Lower half of a camera case under a toy aircraft. Datum: the camera head's tilt axis, which lies in the split plane; x across, y rearward.

- Head: 15.4 mm wide, on 3 mm trunnions reaching x = ±10. Rubber rings beside it need 0.8 mm a side. It sweeps a 5.25 mm radius behind the axis.
- Two lugs on the head, x = 3.3 to 5.6 each side, reach y = 6.9; stop them 3.25 mm below the axis.
- Upper half: 25 mm wide, ending at y = 40. Bosses at (±7.3, 9.5) and (0, 36.8) have spigots 3.2 mm across, 1 mm long, for 1.4 x 5 mm screws from below. Eight vents, three in each side and two in the back, rise 4.5 mm from the split and let warm air out.
- Video module: 22.6 x 21.5 x 0.8 mm, centred at y = 23.15 in the split plane; gives off 0.9 W in air up to 35 °C.
- Aerial: 3 mm sleeve along x = -16, y = 22 to 29.5, with a 3.7 mm collar at y = 25 to 26.
- Lead grommet: 4.6 x 2.2 mm, at x = 6.4 in the rear wall.

50,000 are needed yearly.

Everything the case holds lies in the split plane, so this half is a tray with half-round seats. I mould it in ABS, which keeps its shape and gives the head a steady bearing. Walls are 1.05 mm and the tray is 5.2 mm deep.

Two cheeks, 17 mm apart, reach forward round the head. Their grooves form half of a 3.25 mm bearing, and the gap leaves 0.8 mm a side for the rings. The wall behind the head is cut down to 3.25 mm below the axis; that edge is the level stop.

Two ribs carry the video module 0.4 mm below the split. Between them, four slots of 20 x 2 mm let cooling air in, about 160 mm² in all.

Three 5.5 mm tubes take the upper half's spigots, which line up the halves. Screws enter from below in wells. A half-round holder at x = -16 grips the aerial by its collar, and a notch in the rear wall holds the grommet.

The part in build123d (millimetres):

```python
"""Camera bottom."""

import math
from build123d import *

RIB_DRAFT = 0.6
SHUT_OFF = 3.2
PLAY = 0.25  # of a slip fit between two mouldings
BELLY = 15.8
WELL = 3.1
SPIGOT, SEAT = 1, 1  # a boss enters its tube so far; the floor under it
SPIGOT_SEAT = 3.35
SCREW_WAY = 1.8
PCB = 0.8
TILT_STOP = 3.25
CASE_HALF, CASE_FRONT, CASE_BACK, CASE_UP, CASE_DOWN, FORK_HALF, FORK_BACK = 12.5, -5.5, 40, 6.2, 5.2, 8.5, 6.3
CASE_WALL, CASE_TUBE, CASE_SCREWS = 1.05, 5.5, ((-7.3, 9.5), (7.3, 9.5), (0, 36.8))
LUG_OUT = 5.6
CASE_VENT_W = 2
CASE_VENT_PITCH = 4
FLOOR_VENT_L = 20
FLOOR_VENTS = 4
LEAD_X = 6.4
GROMMET = (4.6, 2.2)
TRUNNION = 3
TRUNNION_END = 10
WIFI_Y = 23.15
AERIAL_X, AERIAL_R, AERIAL_FROM, AERIAL_TO, AERIAL_D = -16, 2.9, 22, 37, 3


def tan(degrees):
    return math.tan(math.radians(degrees))


def inset(points, by):
    """A polyline moved to its left."""
    normals = [Vector(a[1] - b[1], b[0] - a[0]).normalized() for a, b in zip(points, points[1:])]
    mitres = [(m + n) / (1 + m.dot(n)) for m, n in zip(normals[:1] + normals, normals + normals[-1:])]
    return [(p[0] + by * m.X, p[1] + by * m.Y) for p, m in zip(points, mitres)]


def turned(profile, x=0, y=0):
    """A body of revolution about an upright axis, from (radius, z) points that the axis closes."""
    with BuildPart() as body:
        with BuildSketch(Plane.XZ):
            with BuildLine():
                Polyline((0, profile[0][1]), *profile, (0, profile[-1][1]), close=True)
            make_face()
        revolve(axis=Axis.Z)
    return body.part.moved(Location((x, y, 0)))


def post(x, y, d, tip, root, draft=RIB_DRAFT):
    """A round boss or pin, d across at its tip and growing toward its root."""
    return turned([(d / 2, tip), (d / 2 + abs(root - tip) * tan(draft), root)], x, y)


def web(x0, x1, y0, y1, tip, root, draft=RIB_DRAFT):
    """A rib or block with these sizes at its tip, growing toward its root."""
    grow = 2 * abs(root - tip) * tan(draft)
    with BuildPart() as body:
        with BuildSketch(Plane.XY.offset(root)):
            with Locations(((x0 + x1) / 2, (y0 + y1) / 2)):
                Rectangle(abs(x1 - x0) + grow, abs(y1 - y0) + grow)
        extrude(amount=tip - root, taper=draft)
    return body.part


def block(x0, x1, y0, y1, z0, z1):
    return Solid.make_box(abs(x1 - x0), abs(y1 - y0), abs(z1 - z0), Plane((min(x0, x1), min(y0, y1), min(z0, z1))))


def rod(d, start, end):
    way = Vector(end) - Vector(start)
    return Solid.make_cylinder(d / 2, way.length, Plane(start, z_dir=way))


def screw_socket(x, y, length=SPIGOT, joint=0):
    """Takes the other half's spigot, and lets the screw through."""
    floor = joint - length
    return turned([(SCREW_WAY / 2, floor - SEAT), (SCREW_WAY / 2, floor), (SPIGOT_SEAT / 2, floor), (SPIGOT_SEAT / 2, joint + 1)], x, y)


def screw_well(x, y, length=SPIGOT, joint=0):
    return post(x, y, WELL, joint - length - SEAT, -BELLY - 1)


def stadium(length, width, tip, root, draft=RIB_DRAFT):
    grow = 2 * abs(root - tip) * tan(draft)
    with BuildPart() as body:
        with BuildSketch(Plane.XY.offset(root)):
            SlotOverall(length + grow, width + grow)
        extrude(amount=tip - root, taper=draft)
    return body.part


def case_body(side, wall):
    """One half of the camera's case: a bevelled box with two cheeks. Side 1 is the upper half."""
    high, past = CASE_UP if side > 0 else CASE_DOWN, 2 * wall
    right = [(0, FORK_BACK), (FORK_HALF, FORK_BACK), (FORK_HALF, CASE_FRONT), (CASE_HALF - 1.6, CASE_FRONT), (CASE_HALF, CASE_FRONT + 3), (CASE_HALF, CASE_BACK), (0, CASE_BACK)]
    right = inset(right, wall - past * tan(1))[1:-1]
    bevel = (1.2, 1.2) if side > 0 else (2.8, 2)
    across = inset([(CASE_HALF + bevel[0], high - 2 * bevel[1]), (CASE_HALF - bevel[0], high), (0, high)], wall)[:-1]
    along = inset([(CASE_BACK + 2, high), (CASE_FRONT + 3.5, high), (CASE_FRONT - 1.2, high - 3.6)], wall)
    with BuildPart() as body:
        with BuildSketch(Plane.XY.offset(-past)):
            Polygon(*right, *[(-x, y) for x, y in right[::-1]], align=None)
        extrude(amount=high + past + 0.5, dir=(0, 0, 1), taper=1)
        with BuildSketch(Plane.XZ):
            Polygon((across[0][0], -3), *across, *[(-x, z) for x, z in across[::-1]], (-across[0][0], -3), align=None)
        extrude(amount=CASE_BACK + 5, both=True, mode=Mode.INTERSECT)
        with BuildSketch(Plane.YZ):
            Polygon((along[0][0], -3), *along, (along[-1][0], -3), align=None)
        extrude(amount=CASE_HALF + 5, both=True, mode=Mode.INTERSECT)
        if side < 0:
            mirror(about=Plane.XY, mode=Mode.REPLACE)
    return body.part


def aerial_holder(side):
    with BuildPart() as holder:
        add(rod(2 * AERIAL_R, (AERIAL_X, AERIAL_FROM, 0), (AERIAL_X, AERIAL_TO, 0)))
        add(block(AERIAL_X, 0.4 - CASE_HALF, AERIAL_FROM, AERIAL_TO, -2, 2))
        split(bisect_by=Plane.XY, keep=Keep.TOP if side > 0 else Keep.BOTTOM)
    return holder.part


def case_grooves():
    """Bearings for the head, the aerial's seat, and the ways for the leads."""
    along = lambda d, y0, y1: rod(d, (AERIAL_X, y0, 0), (AERIAL_X, y1, 0))
    return [
        rod(TRUNNION + PLAY, (-TRUNNION_END - 0.2, 0, 0), (TRUNNION_END + 0.2, 0, 0)),
        along(AERIAL_D + 0.1, AERIAL_FROM - 1, AERIAL_TO - 1.2),
        along(AERIAL_D + 0.9, AERIAL_FROM + 2.9, AERIAL_FROM + 4.1),
        block(-LUG_OUT - 0.2, LUG_OUT + 0.2, FORK_BACK - 0.5, FORK_BACK + 1.5, -TILT_STOP, TILT_STOP),  # its edges stop the head
        block(LEAD_X - GROMMET[0] / 2, LEAD_X + GROMMET[0] / 2, CASE_BACK - 1.5, CASE_BACK + 0.5, -GROMMET[1] / 2, GROMMET[1] / 2),
    ]


def floor_vents():
    """Slots in the lower half's floor, between the ribs that carry the video module."""
    row = GridLocations(CASE_VENT_PITCH, 0, FLOOR_VENTS, 1).local_locations
    slot = stadium(FLOOR_VENT_L, CASE_VENT_W, -CASE_DOWN, CASE_WALL - CASE_DOWN, SHUT_OFF).moved(Location((0, WIFI_Y, 0), 90))
    return [slot.moved(at) for at in row]


with BuildPart() as room:
    add(case_body(-1, CASE_WALL))
    add([post(x, y, CASE_TUBE, 0, -CASE_DOWN) for x, y in CASE_SCREWS], mode=Mode.SUBTRACT)
    add([web(s * 8.2, s * (8.2 + CASE_WALL), WIFI_Y - 8, WIFI_Y + 8, -PCB / 2, -CASE_DOWN) for s in (1, -1)], mode=Mode.SUBTRACT)
with BuildPart() as case:
    add([case_body(-1, 0), aerial_holder(-1)])
    add(room.part, mode=Mode.SUBTRACT)
    add(case_grooves() + floor_vents() + [hole(x, y) for x, y in CASE_SCREWS for hole in (screw_socket, screw_well)], mode=Mode.SUBTRACT)

result = case.part
```
